The gripper of a sprue picker hangs on a 12 mm steel stub that turns it. A half-socket in the gripper takes the stub's back; this part closes the front. Datum: the stub's axis, level with the screw holes.

- Stub: a flat 5 mm in front of the axis.
- Gripper: front face 2.5 mm in front of the axis, 38 mm wide, with two M4 threads 13.5 mm to either side, 14.5 mm deep and open behind, where no screw may stand out.
- Free height: 8.5 mm below the datum to a ledge, 9.5 mm above it to the wrist.
- Loads: 1.1 N m of turning torque; a 2 kg payload braked at 19 m/s².
- The gripper is changed in the press, from the front, with a hex key.
- One per machine, 400 a year.

A flat bar across the stub's flat is enough: the flat gives the angle and carries the torque, and the screws give the grip. It is milled from 6061.

The bar is 42 × 15 mm, 2 mm wider than the gripper on each side, and fits between ledge and wrist. It rests on the flat alone and leaves a 2.5 mm gap to the gripper, so all the screw force goes into the stub.

That force sets the thickness. Two M4 screws at 2.5 N m pull about 3.1 kN each, with about 11.9 mm of lever to the middle of its half of the 6.6 mm wide flat: 37 N m. At 10 mm thick the stress is about 150 MPa; at 7 mm it would be 300 MPa, beyond the alloy's yield.

Two 4.5 mm holes take M4 × 25 screws from the front: 10 mm of bar, the gap, and 12.5 mm of thread.

The model, in build123d:

```python
"""Stub clamp.

Its back, which lies on the stub's flat, is z = 0, 5 mm in front of the stub's axis; z points forward and y up.
"""

from build123d import *

UP = (0, 0, 1)
DOWN = (0, 0, -1)
RIGHT = (1, 0, 0)
BACK = (0, 1, 0)
SIDES = (-1, 1)
CLEAR = {2: 2.4, 3: 3.4, 4: 4.5, 5: 5.5, 6: 6.6, 8: 9, 10: 11}
GRIP_W = 38
CLAMP_U = 13.5
CLAMP_H = 15
CLAMP_T = 10


def at(x, y, z, way=UP, across=None):
    """A place whose z axis points along way."""
    return Plane(origin=(x, y, z), z_dir=way, x_dir=across or (BACK if way[0] else RIGHT)).location


def half_section(points):
    with BuildSketch(Plane.XZ) as section:
        Polygon(*points, align=None)
    return section.sketch


def cut_round(places, points):
    """Cuts a hole of the outline (radius, depth) at each place."""
    with BuildPart() as cutter:
        revolve(half_section([(0, 0), *((r, -depth) for r, depth in points if r), (0, -points[-1][1])]), Axis.Z)
    with Locations(*places):
        add(cutter.part, mode=Mode.SUBTRACT)


def holes(places, d, depth):
    cut_round(places, [(d / 2, 0), (d / 2, depth)])


def patch(plane, x0, x1, y0, y1, r=0):
    """A rectangle between these edges, with corners of r."""
    with BuildSketch(plane) as sketch:
        with Locations(((x0 + x1) / 2, (y0 + y1) / 2)):
            RectangleRounded(abs(x1 - x0), abs(y1 - y0), r) if r else Rectangle(abs(x1 - x0), abs(y1 - y0))
    return sketch.sketch


with BuildPart() as part:
    extrude(patch(Plane.XY, -GRIP_W / 2 - 2, GRIP_W / 2 + 2, -CLAMP_H / 2, CLAMP_H / 2, 1), CLAMP_T)
    holes([at(s * CLAMP_U, 0, 0, DOWN) for s in SIDES], CLEAR[4], CLAMP_T)

result = part.part
```
